The electric motor on top of our lubrication pump needs a cover against knocks and falling coolant. Datum: the motor's axis at the lid's top face; x right, y back, z up. The motor is 80 mm square at its flange and 108 mm high. It is IP54 itself, runs at most 2 minutes in 5 and needs some air. The lid has M3 threads at (-30, 53.5), (30, 53.5) and (53.5, 0). On the left, the wall of a terminal box stands at x = -48. The motor's cable, 6.4 mm thick, enters it at y = 0, z = 12 through a grommet 13 mm across that stands out 1.5 mm. The cover goes on last, from above, with the cable in place. An outlet fitting 16 mm across stands at (59, 31). Nothing may rise more than 165 mm above the lid. Make 3,000 a year.

Since the motor is already IP54, its cover may be open to air and only has to turn away drips and knocks. It is moulded in ABS V0 with 2.5 mm walls, as one deep cap with 0.5° of draft.

The foot is 95 mm square. That leaves 5 mm round the motor's flange and 0.5 mm to the terminal box. At 125 mm high it has 14.5 mm of air above the motor.

The cooling slots are all in the right wall, so one slide in the mould forms them. Eight slots of 3 x 58 mm, which taper slightly inwards, give about 1,300 mm². They are spread over the height, so cool air can enter low and warm air leave high. A rib above each slot throws off coolant that runs down the wall.

A notch 20 mm wide and 20 mm high, open at the bottom, lets the cover drop over the cable and grommet. The three screw lugs stand outside the walls, where a screwdriver reaches them from above.

The part in FreeCAD (millimetres):

```python
"""Motor cover."""

from math import radians, tan
import FreeCAD as App
import Part
from FreeCAD import Vector

WALL = 2.5
DRAFT = 0.5
PLINTH_H, LEDGE = 24, 1.3
COVER_W = 95
COVER_H = 125
LOUVRES, LOUVRE_PITCH, LOUVRE_Z = 8, 9, 67
LUGS, LUG_W, LUG_T = [(-30, 53.5), (30, 53.5), (53.5, 0)], 14, 4.5
LEAD_WAY = 20


def lean(height, angle=DRAFT):
    return abs(height) * tan(radians(angle))


RIGHT = App.Rotation(Vector(0, 1, 0), 90)


def outline(w, d, r, z):
    x, y = w / 2, d / 2
    if not r:
        return Part.makePolygon([
            Vector(-x, -y, z), Vector(x, -y, z), Vector(x, y, z), Vector(-x, y, z), Vector(-x, -y, z),
        ])
    up = Vector(0, 0, 1)
    return Part.Wire([
        Part.makeLine(Vector(-x + r, -y, z), Vector(x - r, -y, z)),
        Part.makeCircle(r, Vector(x - r, -y + r, z), up, 270, 360),
        Part.makeLine(Vector(x, -y + r, z), Vector(x, y - r, z)),
        Part.makeCircle(r, Vector(x - r, y - r, z), up, 0, 90),
        Part.makeLine(Vector(x - r, y, z), Vector(-x + r, y, z)),
        Part.makeCircle(r, Vector(-x + r, y - r, z), up, 90, 180),
        Part.makeLine(Vector(-x, y - r, z), Vector(-x, -y + r, z)),
        Part.makeCircle(r, Vector(-x + r, -y + r, z), up, 180, 270),
    ])


def block(w, d, r, z0, z1, taper):
    inset = lean(z1 - z0, taper)
    end = outline(w - 2 * inset, d - 2 * inset, r - inset if r else 0, z1)
    return Part.makeLoft([outline(w, d, r, z0), end], True, True)


def bore(d, z0, z1, taper=0):
    return Part.makeCone(d / 2, d / 2 - lean(z1 - z0, taper), z0 - z1, Vector(0, 0, z0), Vector(0, 0, -1))


def cover_lead_way():
    """The cover drops over the motor's cable and its grommet here."""
    return block(10, LEAD_WAY, 0, 0, LEAD_WAY, 3).translated(Vector(-COVER_W / 2, 0, 0))


def cover_form(wall):
    top = COVER_H - wall
    form = block(COVER_W - 2 * (LEDGE + wall), COVER_W - 2 * (LEDGE + wall), 4.5 - wall, 0, top, DRAFT)
    rim = [e for e in form.Edges if e.CenterOfMass.z > top - 0.01]
    form = form.makeFillet(0.6 if wall else 1.5, rim)
    plinth = block(COVER_W - 2 * wall, COVER_W - 2 * wall, 4.5 - wall, 0, PLINTH_H - wall, DRAFT)
    return form.fuse(plinth).removeSplitter()


cover = cover_form(0)

lug = block(LUG_W, LUG_W, 0.8, 0, LUG_T, 1).cut(bore(3.6, LUG_T, 0, DRAFT))
lugs = [lug.translated(Vector(x, y, 0)) for x, y in LUGS]

louvres = [
    App.Placement(Vector(COVER_W / 2, 0, LOUVRE_Z + (k - (LOUVRES - 1) / 2) * LOUVRE_PITCH), RIGHT)
    for k in range(LOUVRES)
]
rib = block(2, 60, 0, -3, -0.4, 2).translated(Vector(-3, 0, 0))
ribs = [rib.transformed(place.toMatrix()) for place in louvres]
cover = cover.fuse(lugs + ribs).removeSplitter()

cover = cover.cut(cover_form(WALL))

# cooling slots under the ribs
slot = block(3, 58, 1, 0, -6, 1)
cover = cover.cut([slot.transformed(place.toMatrix()) for place in louvres])

cover = cover.cut(cover_lead_way()).removeSplitter()

result = cover
Part.show(result)
```
